A survey drone's pod has a hatch in its curved back, and this part must support the hatch's gasket all round and stiffen the cut edge of the skin. With x measured aft from the pod's nose, and heights from a level 198 mm below the nose's tip, the opening's lower edge, seen from the side, passes heights 302, 294.5, 278 and 251 mm at x = 450, 530, 620 and 756, while the pod narrows from 188 to 110 mm and its crown falls from 310 to 264 mm. The skin is 0.75 mm thick with 0.19 mm for adhesive, and the hatch is 0.9 mm thick, lies flush outside and presses on foam tape 3 mm wide, squeezed from 1 to 0.75 mm. A tongue in the middle of the hatch's front edge hooks under the part, bears on it 1.5 to 4.5 mm ahead of the opening and pulls up with about 10 N in flight, which presses it against the skin. It sees rain and sun; 200 are needed a year.

The part is a thin closed rail that follows a doubly curved back, so I sinter it in PA12: no tool is needed and the curve costs nothing.

Its upper face has two levels. Outside the opening it laps 5 mm under the skin, with its face 0.94 mm below the pod's surface to leave room for skin and adhesive. Inside, a 5 mm land lies 1.65 mm down, which is the hatch's 0.9 plus the squeezed tape's 0.75, so the hatch ends flush. The tape needs only 3 mm of that land; the step outside it acts as a gutter.

The underside lies 2.5 mm down all round. That leaves 0.85 mm of material under the gasket and 1.56 mm under the skin.

Adhesive is weak in peel. The tongue does no harm there, as it bears under the lap and squeezes the bond; but the squeezed tape pushes the land down, and that tends to peel the part off the skin. Two bosses, 5 mm across and 35 mm either side of the centre, back the bond at the front edge: they take tapping screws through the skin, 3 mm ahead of the opening. Their 1.7 mm holes suit 2.2 mm screws.

The part in build123d (millimetres):

```python
"""Rear coaming. Two screws back its bond along the opening's front edge."""

import math
from bisect import bisect
from functools import cache
from itertools import accumulate
from build123d import *

HULL_SKIN = 0.75
BOND = 0.19  # glue line on the free side of a formed skin
HULL_LINED = HULL_SKIN + BOND
DRAFT = 2  # degrees, at the seam of pod and booms
POD = (
    (0, 6, 192, 204, 198, 2.0, 2.0, 0.00),
    (30, 30, 173, 229, 201, 2.1, 2.2, 0.04),
    (80, 54, 153, 266, 210, 2.3, 2.8, 0.12),
    (130, 69, 138, 289, 222, 2.5, 3.6, 0.16),
    (200, 82, 130, 307, 239, 2.6, 4.4, 0.17),
    (280, 90, 127, 315, 254, 2.7, 4.8, 0.17),
    (360, 94, 127, 315, 265, 2.9, 4.8, 0.17),
    (480, 94, 127, 308, 264, 3.0, 4.8, 0.17),
    (570, 89, 127, 296, 253, 2.9, 4.8, 0.15),
    (650, 77, 128, 282, 238, 2.7, 4.2, 0.12),
    (760, 54, 151, 263, 219, 2.5, 3.0, 0.08),
    (820, 40, 168, 250, 210, 2.3, 2.4, 0.03),
    (858, 28, 179, 235, 207, 2.0, 2.0, 0.00),
)
POD_CORNER = 10.5  # of every opening that is routed in the pod
REAR_OPENING = ((450, 302), (530, 294.5), (620, 278), (756, 251), (756, 285), (450, 345))
HATCH_WALL = 0.9
GASKET = 0.75
COAMING_LAP, COAMING_LAND = 5, 5  # its width under the skin and under the hatch
COAMING_DEPTH = HATCH_WALL + GASKET + 0.85
COAMING_SCREW = (447, 35)
LOW = (Align.CENTER, Align.CENTER, Align.MIN)
CUT = Mode.SUBTRACT


def aim(origin, z_dir, x_dir=None):
    """A place whose z points along z_dir."""
    return Location(Plane(Vector(origin), x_dir=x_dir, z_dir=z_dir))


def flip(v):
    return Vector(v.X, -v.Y, v.Z)


def twin(place):
    """The place on the left that answers to one on the right."""
    p = Plane(place)
    return aim(flip(p.origin), flip(p.z_dir), flip(p.x_dir))


def pairs(*places):
    """The places on the right, then their twins on the left."""
    return [*places, *map(twin, places)]


def round_bar(a, b, d, mode=Mode.ADD):
    """A cylinder from point a to point b."""
    a, b = Vector(a), Vector(b)
    with Locations(aim(a, b - a)):
        Cylinder(d / 2, (b - a).length, align=LOW, mode=mode)


def fair(rows, x):
    """The row at x, on curves that pass through the given rows and never overshoot them."""
    k = min(max(bisect([r[0] for r in rows], x) - 1, 0), len(rows) - 2)
    rate = lambda i, c: (rows[i + 1][c] - rows[i][c]) / (rows[i + 1][0] - rows[i][0])

    def slope(i, c):
        p, q = rate(max(i - 1, 0), c), rate(min(i, len(rows) - 2), c)
        return 2 * p * q / (p + q) if p * q > 0 else 0

    h = rows[k + 1][0] - rows[k][0]
    t = (x - rows[k][0]) / h
    return [(1 + 2 * t) * (1 - t) ** 2 * rows[k][c] + t * (1 - t) ** 2 * h * slope(k, c)
            + t * t * (3 - 2 * t) * rows[k + 1][c] + t * t * (t - 1) * h * slope(k + 1, c) for c in range(1, len(rows[0]))]


def steps(a, b, count):
    return [a + (b - a) * k / count for k in range(count + 1)]


def spaced(points, count):
    """Points at even steps along a fine polyline."""
    run = [0, *accumulate(math.dist(a, b) for a, b in zip(points, points[1:]))]
    found = [(min(bisect(run, s) - 1, len(run) - 2), s) for s in steps(0, run[-1], count)]
    return [tuple(u + (v - u) * (s - run[i]) / (run[i + 1] - run[i]) for u, v in zip(points[i], points[i + 1])) for i, s in found]


def ring(*runs):
    """A closed outline: a spline through each run of points, and a line from each run to the next."""
    runs, edges = [[Vector(p) for p in run] for run in runs], []
    for run, following in zip(runs, runs[1:] + runs[:1]):
        if len(run) > 1:
            edges.append(Edge.make_spline(run, parameters=list(range(len(run)))))
        edges.append(Edge.make_line(run[-1], following[0]))
    return Wire(edges)


HULL_POINTS = 28


@cache
def hull_outside(rows, x):
    """(y, z) from crown to belly on the right side of a hull."""
    half, belly, crown, mid, full_up, full_down, lean = fair(rows, x)
    fine = []
    for turn in steps(math.pi / 2, -math.pi / 2, 600):
        high, full = (crown - mid, full_up) if turn > 0 else (belly - mid, full_down)
        rise = abs(math.sin(turn)) ** (2 / full)
        y = half * round(math.cos(turn), 12) ** (2 / full) * (1 - (turn < 0) * lean * rise ** 1.5)
        fine.append((y, mid + rise * (high - math.copysign(y * math.tan(math.radians(DRAFT)), high))))
    return spaced(fine, HULL_POINTS)


@cache
def hull(rows, x, inset=0.0):
    """Points from crown to belly at x, inset under the outside."""
    here, ahead, behind = (hull_outside(rows, x + dx) for dx in (0, -1, 1))
    line = [(-here[1][0], here[1][1]), *here, (-here[-2][0], here[-2][1])]
    points = []
    for k, (y, z) in enumerate(here):
        out = Vector(0, line[k][1] - line[k + 2][1], line[k + 2][0] - line[k][0]).normalized()
        taper = (out.Y * (behind[k][0] - ahead[k][0]) + out.Z * (behind[k][1] - ahead[k][1])) / 2
        points.append(Vector(x, y, z) - out * inset * math.hypot(1, taper))
    return points


def over(points, side, count=HULL_POINTS // 2):
    """A section's run from left to right over its crown (side 1) or under its belly (side -1)."""
    half = points[::side][:count + 1]
    return [flip(p) for p in half[:0:-1]] + half


def hull_cap(rows, x0, x1, side, inset=0.0, wall=None, count=HULL_POINTS // 2, pitch=15):
    """The top or bottom of a hull from x0 to x1, solid or as a shell."""
    runs = lambda x: [over(hull(rows, x, inset), side, count)] + ([over(hull(rows, x, inset + wall), side, count)[::-1]] if wall else [])
    return Solid.make_loft([ring(*runs(x)) for x in steps(x0, x1, max(round((x1 - x0) / pitch), 3))])


def crossing(points, past):
    """Where the spline through the points comes past a mark."""
    line, low, high = Edge.make_spline(points), 0, 1
    for _ in range(16):
        middle = (low + high) / 2
        low, high = (low, middle) if past(line @ middle) else (middle, high)
    return line @ low


def hull_z(rows, x, y, side, inset=0.0):
    """Height of the top or bottom of a hull at x and y."""
    return crossing(over(hull(rows, x, inset), side), lambda p: p.Y > y).Z


def hull_y(rows, x, z, inset=0.0):
    """Half width of a hull at x and z."""
    return crossing(hull(rows, x, inset), lambda p: p.Z < z).Y


def spot(place, *point):
    return (place * Pos(*point)).position


def rounded_outline(points, radius, less=0.0):
    with BuildSketch() as outline:
        Polygon(*points, align=None)
        fillet(outline.vertices(), radius)
        if less:
            offset(amount=-less)
    return outline.sketch.face()


@cache
def on_back(x, y):
    """A screw's seat on the pod's back."""
    z = lambda dx, dy: hull_z(POD, x + dx, y + dy, 1)
    return aim((x, y, z(0, 0) + 0.05), (z(-4, 0) - z(4, 0), z(0, -4) - z(0, 4), 8))


def screw_bosses(places, under):
    """For tapping screws from the pod's back; they begin so far under it."""
    for at in places:
        round_bar(spot(at, 0, 0, -under), spot(at, 0, 0, -7), 5)
        round_bar(at.position, spot(at, 0, 0, -8), 1.7, CUT)


@cache
def opening_edge(opening):
    """(x, y) along the right edge of an opening in the pod's back, from its front to its rear."""
    line, crown = rounded_outline(opening, POD_CORNER).outer_wire(), lambda x: fair(POD, x)[2]
    marks = [line @ t for t in steps(0, 1, 1200)[:-1]]
    first = next(k for k, p in enumerate(marks) if p.Y < crown(p.X) <= crown(p.X) + marks[k - 1].Y - crown(marks[k - 1].X))
    under = [p for p in marks[first:] + marks[:first] if p.Y < crown(p.X) - 0.3]
    edge = [(p.X, hull_y(POD, round(p.X, 1), p.Y)) for k, p in enumerate(under) if k % 8 == 0 or min(k, len(under) - k) < 50]
    edge = [(under[0].X, 0), *edge, (under[-1].X, 0)]
    return spaced(edge if edge[0] < edge[-1] else edge[::-1], 44)


@cache
def opening_rim(opening, more):
    """Points on the pod's back, each with the way out there, so far outside an opening's right edge. Inside it the corners are eased."""
    edge = opening_edge(opening)
    back = hull_cap(POD, edge[0][0] - 10, edge[-1][0] + 10, 1).faces().sort_by(SortBy.AREA)[-1]
    threes = lambda points: zip([flip(points[1]), *points], points, [*points[1:], flip(points[-2])])

    def land(start, way):
        point, out = back.find_intersection_points(Axis(start, way))[0]
        return point, out * math.copysign(1, out.Z)

    line, outs = zip(*[land((x, y, 400), (0, 0, -1)) for x, y in edge])
    if more < 0:
        line = [(a + b * 2 + c) / 4 for a, b, c in threes(line)]
    return [land(b + out.cross(c - a).normalized() * more + out * 5, -out) for (a, b, c), out in zip(threes(line), outs)]


def round_opening(opening, *section):
    """Sweeps a section round an opening, in eight lengths; its corners as (outside the edge, under the pod's outside)."""
    def rail(more, depth):
        half = [point - out * depth for point, out in opening_rim(opening, more)]
        line, long = (half + [flip(p) for p in half[-2:0:-1]]) * 2, len(half) // 4
        return [Edge.make_spline(line[k:k + long + 1], [(line[at + 1] - line[at - 1]) / 2 for at in (k, k + long)], parameters=list(range(long + 1)), scale=False)
                for k in range(0, 8 * long, long)]

    rails = [rail(*corner) for corner in section]
    with BuildPart() as part:
        add(Solid(Shell([Face.make_surface_from_curves(a, b) for one, other in zip(rails, rails[1:] + rails[:1]) for a, b in zip(one, other)])))
    return part.part


def coaming(opening):
    """Bonded under the skin all round an opening. It carries the gasket, and the step outside that is a gutter."""
    land = HATCH_WALL + GASKET
    return round_opening(opening, (COAMING_LAP, HULL_LINED), (0.5, HULL_LINED), (0.5, land), (-COAMING_LAND, land), (-COAMING_LAND, COAMING_DEPTH), (0.5, COAMING_DEPTH), (COAMING_LAP, COAMING_DEPTH))


with BuildPart() as part:
    add(coaming(REAR_OPENING))
    screw_bosses(pairs(on_back(*COAMING_SCREW)), COAMING_DEPTH - 0.5)

result = part.part
```
